An output gear must slip on its brass shaft when someone forces the vane. This spring supplies the pressure. Datum: the floor of a recess in the gear's end, on the shaft's axis.
- Recess: 5.7 mm across, 0.7 deep, in acetal.
- Shaft: 2.57 mm thick here. Its shoulder bears on the gear from the far end, at 2.1 mean radius.
- The spring turns with the shaft and rubs on the recess floor.
- The shaft supports the spring's inner edge from below, 0.33 from the floor.
- Slip: about 55 mN m, always above 29.4 and below 90, with a friction near 0.15.
- The acetal creeps a little over ten years; the pressure must not vanish.
- Nothing may stand out of the recess.

At 0.15 friction, 55 mN m takes about 75 N: the shoulder rubs at 2.1 mm radius and the spring's rim at 2.8. No coil spring gives that in 0.7 mm of depth, but a disc spring does.

It is 5.6 mm across, 0.25 thick, and dished by 0.2. Supported 0.33 mm from the floor, it is squeezed by 0.12, so 0.08 of the cone remains and the rim follows the acetal as it creeps. I expect about 66 N after that. The force must be confirmed by the slip torque at assembly.

The disc is stamped and dished from soft spring steel strip, then hardened and blackened. Its 2.6 mm hole has three notches, 0.5 wide and 0.2 deep. The shaft's brass is staked into them, so the disc can't turn on it. At the highest slip, 90 mN m, the rim drags with 90 × 2.8/(2.1 + 2.8) = 51 mN m, or 51/(3 × 1.4) = 12 N a notch.

The model, in build123d:

```python
"""Clutch spring. It is drawn free, so its rim stands in the gear by the squeeze.

Its origin is on the axis, at the underside of its inner edge. The recess floor lies above it, at z = 0.33.
"""

from build123d import *

SHANK_D = 2.6  # of the bores in gear and spring
DISC_D = 5.6
DISC_T = 0.25
DISC_CONE = 0.2  # free
DISC_KEYS = 3
DISC_KEY = (1.5, 0.5)  # out to this radius, wide
OUTWARD = (Align.MIN, Align.CENTER)


def spun(profile):
    """A profile of (r, z) corners, revolved about z."""
    with BuildPart() as piece:
        with BuildSketch(Plane.XZ):
            Polygon(profile)
        revolve(axis=Axis.Z)
    return piece.part


def disc_bore():
    """The clutch spring's hole, with notches that the shaft's stake fills."""
    with BuildSketch() as bore:
        Circle(SHANK_D / 2)
        with PolarLocations(0, DISC_KEYS):
            Rectangle(*DISC_KEY, align=OUTWARD)
    return bore.sketch


def disc_section():
    return [(SHANK_D / 2, 0), (DISC_D / 2, DISC_CONE), (DISC_D / 2, DISC_CONE + DISC_T), (SHANK_D / 2, DISC_T)]


with BuildPart() as disc:
    add(spun(disc_section()))
    extrude(disc_bore(), DISC_CONE + DISC_T, mode=Mode.SUBTRACT)

result = disc.part
```
